Behind the piston of a power chuck, this ring traps the flange of a draw nut, so that the nut can turn but still pull the piston with 22 kN. Distances run rearward from the piston's joint face.

- Piston: spigot 65.15 mm across and 2 mm high; nine M5 threads on a 76 mm circle, in threes 24° apart, midway between the jaws. Screws are M5 x 16, class 12.9, and need 7 mm of thread.
- Nut: flange 65 mm across, from 2 to 7 mm; tail 60 mm across.
- Three jaw tails, 23 mm wide, cross the ring's space down to 5.5 mm.
- Housing bore 88 mm; the lathe's flange is at 26.1 mm, and the ring travels 12 mm toward it.
- A 3 mm ball, its spring and an M4 x 4 set screw act radially on the nut's flange at 4.5 mm.

Greased surroundings; 2,000 a year.

The nut turns on this ring only while the travel is being set, so it needs strength more than a hard skin. Hollow 42CrMo4 bar, sold quenched and tempered, is turned, drilled and notched with no later heat treatment.

The ring is 87.4 mm across, 0.3 mm clear of the bore all round. Its 13.8 mm thickness leaves 0.3 mm to the lathe's flange at full travel. The pocket, 65.2 mm across and 7.2 deep, fits over the spigot and leaves the nut 0.2 mm of end play. Behind it stands a lip 6.6 mm thick, in which the pull causes only 22,000/(π x 65.2 x 6.6) = 16 MPa of shear.

Each screw carries 2.4 kN of the pull. Counterbores 5.3 mm deep sink the heads and leave 7.5 mm of thread in the piston.

Three notches, 23.6 mm wide and 5.8 deep, clear the jaw tails and stop short of the lip. The ball's radial hole lies between two screws and is tapped M4 at its outer end.

CAD program (FreeCAD, mm):

```python
"""Retaining ring."""

import FreeCAD as App
import Part
from FreeCAD import Vector
from math import cos, radians, sin

JAWS = 3
JAW_ANGLES = [360 / JAWS * k for k in range(JAWS)]
LOBE_ANGLE = 180 / JAWS
STROKE = 12
PLAY, GAP = 0.05, 0.3  # in ground running fits, and between faces that only pass each other
EDGE = 0.5
BODY_H = 78.6
RECESS_H = 6
BORE_D = 88
WEDGE_REAR = 46.5
SPIGOT_D = 65.15
SPIGOT_H = 2
RING_PCD = 76
RING_PITCH = 24
RING_ANGLES = [a + LOBE_ANGLE + s * RING_PITCH for a in JAW_ANGLES for s in (-1, 0, 1)]
HEAD_W = 23
HEAD_END = 52
FLANGE_H = 5
TAIL_D = 60
RING_D, RING_H = BORE_D - 2 * GAP, BODY_H - RECESS_H - STROKE - WEDGE_REAR - GAP  # it stays clear of the spindle flange
POCKET_D, POCKET_H = SPIGOT_D + PLAY, SPIGOT_H + FLANGE_H + 0.2
NOTCH_W, NOTCH_H = HEAD_W + 2 * GAP, HEAD_END + GAP - WEDGE_REAR  # for the tails of the open jaws' heads
RING_HOLE_D, RING_SINK_D, RING_SINK_H = 5.5, 9, 5.3
DETENT_ANGLE, DETENT_AT = LOBE_ANGLE + RING_PITCH / 2, SPIGOT_H + FLANGE_H / 2
DETENT_THREAD = 4
DETENT_THREAD_L = 5.4
DETENT_HOLE_D = 3.3


def polar(d, angle):
    return d / 2 * cos(radians(angle)), d / 2 * sin(radians(angle))


def turned(*outline):
    """Revolves an outline of (diameter, z) about the axis."""
    points = [Vector(d / 2, 0, z) for d, z in outline]
    face = Part.Face(Part.makePolygon(points + points[:1]))
    return face.revolve(Vector(0, 0, 0), Vector(0, 0, 1), 360)


bore = TAIL_D + 2 * GAP
ring = turned((POCKET_D + 2 * EDGE, 0), (RING_D - 2 * EDGE, 0), (RING_D, -EDGE), (RING_D, EDGE - RING_H), (RING_D - 2 * EDGE, -RING_H),
              (bore + 2 * EDGE, -RING_H), (bore, EDGE - RING_H), (bore, -POCKET_H - EDGE), (bore + 2 * EDGE, -POCKET_H),
              (POCKET_D, -POCKET_H), (POCKET_D, -EDGE))

notch = Part.makeBox(RING_D / 2, NOTCH_W, NOTCH_H, Vector(RING_D / 4, -NOTCH_W / 2, -NOTCH_H))
cutters = [notch.rotated(Vector(0, 0, 0), Vector(0, 0, 1), a) for a in JAW_ANGLES]

for a in RING_ANGLES:
    rear = Vector(*polar(RING_PCD, a), -RING_H)
    cutters.append(Part.makeCylinder(RING_HOLE_D / 2, RING_H, rear))
    cutters.append(Part.makeCylinder(RING_SINK_D / 2, RING_SINK_H, rear))

detent = Vector(*polar(RING_D, DETENT_ANGLE), -DETENT_AT)
inward = Vector(*polar(-2, DETENT_ANGLE), 0)
cutters.append(Part.makeCylinder(DETENT_HOLE_D / 2, RING_D / 2, detent, inward))
cutters.append(Part.makeCylinder(DETENT_THREAD / 2, DETENT_THREAD_L, detent, inward))

for cutter in cutters:
    ring = ring.cut(cutter)

result = ring.removeSplitter()
Part.show(result)
```
